- Holds the main power socket of a camera drone at the side of its battery cage.
- Datum is the centre of the socket's mouth, x pointing out of it, z up.
- The socket body is 13 mm wide, 26 mm high and 22 mm long. A collar, 4 mm long and centred at x -12, stands 1 mm proud at both sides and below.
- A bracket on the cage lies over the socket from z 13.15 to 21.15. Its flat end face is at y -6.65, with M3 threads at x -18 and -6, z 17.15.
- Beside the socket, the cage's floor and side reach out to y 9.8; the cradle must stay short of that.
- Leads leave at the back. The front 2 mm of the socket must stay free for the plug.
- Crews plug and unplug the pack by hand many times a day; allow 100 N either way along x.
- One per drone, 300 a year.

The socket must not move when the plug is pulled, yet a workshop has to be able to replace it. So it drops in from above, and the bracket closes the top once the cradle is screwed on. No clip or glue is needed.

The cradle is a trough 20 mm long with 3 mm walls and 0.15 mm of play on each side of the socket. A groove 4.3 mm long takes the collar and stops it both ways. The collar bears on about 59 mm², so 100 N presses with 1.7 MPa, which is little for nylon.

The outer wall runs on up past the socket by 8 mm and lies against the bracket's end face. Two 3.3 mm holes there take the M3 screws. The inner wall ends 0.3 mm below the bracket.

At 300 a year I print it in PA12. Such prints vary by about 0.3 mm, and the back of the inner wall, at y 9.65, is only 0.15 mm short of the cage. Some cradles would foul the floor before the outer wall meets the bracket. So the back of the inner wall must come in by 0.5 mm, to y 9.15, which still leaves 1.5 mm behind the groove.

CAD program (FreeCAD, mm):

```python
"""Socket cradle. About the mouth of the power socket. The socket drops in from above, and its collar stops both ways in the groove."""

import FreeCAD as App
import Part
from FreeCAD import Vector

ARM_Z = 262  # centre line of the arms
TUBE = 10
PLATE_T = 2
THICK_T = 3.2  # cage roof, cage floor and receiver deck
UNDER_Z = ARM_Z - TUBE / 2 - PLATE_T
MOULDED_HOLE = 3.3
CAGE_W = 100
POST_H = 33
HANGER_H = 11
ROOF_TOP_Z = UNDER_Z - HANGER_H
ROOF_Z = ROOF_TOP_Z - THICK_T
FLOOR_TOP_Z = ROOF_Z - POST_H
SIDE_H = 24
PLUG_T = 13
PLUG_W = 26
SOCKET_COLLAR_X, SOCKET_COLLAR_L, SOCKET_COLLAR_T = -12, 4, 1  # from the mouth
CRADLE_X, CRADLE_L, CRADLE_WALL, CRADLE_PLAY, CRADLE_SCREW_PITCH = 46, 20, 3, 0.15, 12
BRACKET_H = 8  # the cage side's bracket roofs the cradle
BRACKET_Y = CAGE_W / 2 + CRADLE_WALL + PLUG_T + 3 * CRADLE_PLAY
BRACKET_Z = FLOOR_TOP_Z + SIDE_H - BRACKET_H
PLUG_AT = (58, PLUG_T / 2 + CRADLE_PLAY - BRACKET_Y, BRACKET_Z - CRADLE_PLAY - PLUG_W / 2)

x, half, top = CRADLE_X - PLUG_AT[0], PLUG_T / 2 + CRADLE_PLAY, BRACKET_Z - PLUG_AT[2]
outer, seat = half + CRADLE_WALL, -PLUG_W / 2

section = [(-outer, top + BRACKET_H), (-outer, seat - CRADLE_WALL), (outer, seat - CRADLE_WALL), (outer, top - 0.3), (half, top - 0.3),
           (half, seat), (-half, seat), (-half, top + BRACKET_H)]
points = [Vector(x - CRADLE_L / 2, y, z) for y, z in section]
part = Part.Face(Part.makePolygon(points + points[:1])).extrude(Vector(CRADLE_L, 0, 0))
corners = [e for e in part.Edges
           if abs(e.CenterOfMass.z - (seat - CRADLE_WALL)) < 0.01 and abs(abs(e.CenterOfMass.y) - outer) < 0.01]
part = part.makeFillet(2, corners)

groove_l, groove_w = SOCKET_COLLAR_L + 2 * CRADLE_PLAY, 2 * (half + SOCKET_COLLAR_T)
groove = Part.makeBox(groove_l, groove_w, 2 * PLUG_W,
                      Vector(SOCKET_COLLAR_X - groove_l / 2, -groove_w / 2, seat - SOCKET_COLLAR_T - CRADLE_PLAY))
holes = [Part.makeCylinder(MOULDED_HOLE / 2, CRADLE_WALL + 2, Vector(x + dx, -outer - 1, top + BRACKET_H / 2), Vector(0, 1, 0))
         for dx in (-CRADLE_SCREW_PITCH / 2, CRADLE_SCREW_PITCH / 2)]

result = part.cut([groove] + holes).removeSplitter()
Part.show(result)
```
